A drone's electronics bay lies directly ahead of its liquid tank. A wall is needed between them, which also ties the frame's two side rails together.

- The rails' inner faces are 260 mm apart. At each end two M3 x 50 screws come through the 41.3 mm rail, 14 mm above and below mid-height.
- The frame is 41.3 mm high, with a sheet below.
- A bracket with pumps and a radar, about 1 kg in all, hangs under that sheet. Two M3 x 10 screws pass up through 4.9 mm of metal, 38 mm either side of the middle.
- The canopy's foam seal presses on the wall's upper edge.
- Landings reach 3 g. Splashes of pesticide are likely.
- 400 a year.

The screws arrive in the edges, so the thickness must hold a thread. In 6.35 mm plate an M3 hole leaves 1.7 mm of metal on each side, and no angle brackets are needed. The same thickness gives the canopy's seal a ledge to press on.

The plate is 260 mm long to meet both rails, and 41.1 mm high, 0.2 less than the frame, so it never holds the sheet below off the rails. It has no windows, because it must stop splashes from the tank side.

Each end has two M3 threads 10 mm deep; the long screws enter by 8.7 mm. The lower edge has two, 8 mm deep, which the bracket's screws enter by 5 mm. At 3 g the bracket pulls with about 30 N, so the threads are hardly loaded. The blank is laser-cut from 6061-T6, drilled and tapped in a jig, then anodised against the spray.

The part in CadQuery (millimetres):

```python
"""Bulkhead. Shuts the electronics bay off from the tank.

Drawn lying flat: x runs from rail to rail, y is up in the drone, and z = 0 is the face toward the tank.
The origin is at mid-length and mid-height.
"""

import cadquery as cq

SQUARE = 41.275
RAIL_IN = 130
BAR_T = 6.35
BAR_HIGH = SQUARE - 0.2
BAR_SCREW_Z = 14
BAR_EDGE_X = 38

PITCH = {3: 0.5, 4: 0.7, 5: 0.8, 6: 1, 8: 1.25}


def tapped(at, along, m, depth):
    """A thread of that depth in a hole drilled two and a half pitches deeper."""
    d = round(m - PITCH[m] + 0.01, 1)
    drilled = depth + 2.5 * PITCH[m]
    tool = (
        cq.Workplane("XZ")
        .polyline([(0, 0), (m / 2, 0), (m / 2, depth), (d / 2, depth), (d / 2, drilled), (0, drilled + 0.3 * d)])
        .close()
        .revolve(360, (0, 0, 0), (0, 1, 0))
    )
    return tool.val().moved(cq.Plane(origin=at, normal=along).location)


BAR_END_HOLES = [
    tapped((end * RAIL_IN, y, BAR_T / 2), (-end, 0, 0), 3, 10)
    for end in (-1, 1)
    for y in (-BAR_SCREW_Z, BAR_SCREW_Z)
]
BULKHEAD_HOLES = [
    *BAR_END_HOLES,
    *[tapped((x, -BAR_HIGH / 2, BAR_T / 2), (0, 1, 0), 3, 8) for x in (-BAR_EDGE_X, BAR_EDGE_X)],
]

result = cq.Workplane("XY").rect(2 * RAIL_IN, BAR_HIGH).extrude(BAR_T)
for hole in BULKHEAD_HOLES:
    result = result.cut(cq.Workplane(obj=hole))
```
